Design the gas-side half of a pressure sensor. It brings gas from the inlet tube to a stretched foil and holds that foil's edge.

The underside is zero. The tube, 12.7 mm outside and 10.92 inside, enters from below and ends at 1.2 mm. The foil is nickel alloy 625, 0.05 mm thick, and lies at 5.5 mm. It is free over 26 mm and ends at 30 mm, and an equal ring clamps it from above. A baffle 21 mm across and 0.5 thick rests at 3.5 mm on four tabs that reach 25.5 mm; gas must pass all round it.

The foil pulls inwards with 3.5 N/mm for life and must not slacken when it is joined. Gas is corrosive, up to 310 kPa absolute, and may fill no more than 2 cm³ here. Make 6,000 a year.

The foil's tension is the calibration, so the cup is made of the same alloy 625. It expands with the foil and welds to it. It is turned, stress relieved, and lapped on the foil's land after the tube is welded in.

The land runs from 26 to 30 mm, 2 mm wide. Just below it a groove 1 mm wide and 0.6 deep leaves a lip 0.5 mm thick. The edge weld melts that thin lip with little heat, while a 1.4 mm wall behind the groove holds the foil's pull.

A well 23.5 mm across starts at 2 mm and widens to 26 at 3.5 mm. That ledge catches 1 mm of each baffle tab and leaves a 1.25 mm slot round the disc.

Below, a 12.85 mm socket locates the tube, and a 10.92 mm bore continues its inside, so the joint can be welded from the gas side. The hollow comes to 1.8 cm³ before the baffle is counted.

The model, in CadQuery:

```python
"""Process cup. Takes the tube below, the baffle on its ledge and the foil on its rim."""

import cadquery as cq

TUBE_BORE = 10.92
SOCKET_D = 12.85
CAPSULE_D = 30
FOIL_FREE = 26
LIP_T, LIP_GROOVE, LIP_H = 0.5, 1, 0.6  # weld lip on each side of the foil
CUP_H, CUP_SOCKET, CUP_FLOOR, CUP_LEDGE, CUP_WELL = 5.5, 1.2, 2, 3.5, 23.5


def sleeve(d, bore, length):
    return cq.Workplane("XY").circle(d / 2).circle(bore / 2).extrude(length)


def lip_groove(z):
    return sleeve(CAPSULE_D, CAPSULE_D - 2 * LIP_H, LIP_GROOVE).translate((0, 0, z))


cup = (
    cq.Workplane("XY")
    .circle(CAPSULE_D / 2)
    .extrude(CUP_H)
    .faces("<Z")
    .workplane()
    .hole(SOCKET_D, CUP_SOCKET)
    .faces(">Z")
    .workplane()
    .cboreHole(TUBE_BORE, CUP_WELL, CUP_H - CUP_FLOOR)
    .faces(">Z")
    .workplane()
    .hole(FOIL_FREE, CUP_H - CUP_LEDGE)
    .cut(lip_groove(CUP_H - LIP_T - LIP_GROOVE))
)

result = cup
```
